A glider's 8 kg battery slides along the hull on two rods, round the pump's motor. One of these plates closes each end of the pack. Datum: the hull's axis; x to starboard, y up, in mm.

- Bushes for the rods: 16 mm holes at (±82, 0).
- Three posts with M4 ends at (±52.4, 69.5) and (0, -87); the pack's outer faces must be flush there.
- Battery pegs: 12 mm across, 4 mm long, at (±49.5, -49.5).
- Lead nut: 14 mm body at (31.5, 77.9), with M3 screws at offsets (±9.7, ∓3.9).
- Position sensor: M4 stud at (-31.5, 77.9).
- Hull bore 202 mm; pump parts 72 mm across pass through the middle.
- Cables need a way 25 mm wide at the top.
- Drive force up to 200 N. Dry.
- 200 a year; one pattern for both ends.

The room is a ring between the pump and the hull, open at the top for cables, so the plate becomes a horseshoe. It is 198 mm outside, which leaves 2 mm to the hull, and 80 mm inside, which leaves 4 mm round the pump. The gap at the top is 28 mm wide.

I cut it by laser from 5 mm 6061. That thickness gives the lead nut's screws and the sensor's stud a full thread in the plate itself, and holds the battery's 4 mm pegs without letting them stand through. The peg holes are 12.4 mm, so the cells lift out without force.

The post holes are countersunk so that flat heads lie flush on the outer face. Posts, rods and pegs lie symmetrically about the upright centre line, so the same plate turned round serves at the rear, where the nut and sensor holes stay empty.

The part in build123d (millimetres):

```python
"""Pitch pack plate."""

import math
from build123d import *

SUB = Mode.SUBTRACT
CLEAR = {2: 2.4, 2.5: 2.9, 3: 3.4, 4: 4.5, 5: 5.5, 6: 6.6}  # clearance holes


def polar(r, *angles):
    return [(r * math.cos(math.radians(a)), r * math.sin(math.radians(a))) for a in angles]


def axial(z, points, way=1):
    """Hole mouths on the face at z, which looks along way."""
    return [Plane((u, v, z), x_dir=(1, 0, 0), z_dir=(0, 0, way)).location for u, v in points]


HUB_R = 36
RODS = polar(82, 0, 180)
PACK_PLATE_T = 5
PACK_R = 99
PEG_D = 12
PITCH_PEGS = polar(70, 225, 315)
PITCH_POSTS = polar(87, 53, 127, 270)
(LEAD_AT, PITCH_POT), PUMP_POT = polar(84, 68, 112), (0, 72)
LEAD_NUT_SCREWS = polar(10.5, 158, 338)


def countersunk(mouths, d, depth):
    """For ISO 10642 heads."""
    with Locations(*mouths):
        CounterSinkHole(CLEAR[d] / 2, 1.125 * d, depth, 90)


def holes(points, d):
    """Round holes in a sketch."""
    with Locations(*points):
        Circle(d / 2, mode=SUB)


def shifted(points, by):
    return [(u + by[0], v + by[1]) for u, v in points]


# A horseshoe: the pack wraps round the pump's motor, and the cables pass through the gap
# The front plate and the posts stay on the rods as a carriage; spent cells slide off behind the rear plate
with BuildPart() as plate:
    with BuildSketch() as shoe:
        Circle(PACK_R)
        Circle(HUB_R + 4, mode=SUB)
        Rectangle(28, PACK_R + 1, align=(Align.CENTER, Align.MIN), mode=SUB)
        fillet([v for v in shoe.vertices() if v.Y > 1], 3)
        holes(RODS, 16)
        holes(PITCH_POSTS, CLEAR[4])
        holes(PITCH_PEGS, PEG_D + 0.4)
        holes([LEAD_AT], 14.2)
        holes(shifted(LEAD_NUT_SCREWS, LEAD_AT), 3)
        holes([PITCH_POT], 4)
    extrude(amount=PACK_PLATE_T)
    countersunk(axial(0, PITCH_POSTS, -1), 4, PACK_PLATE_T)

result = plate.part
```
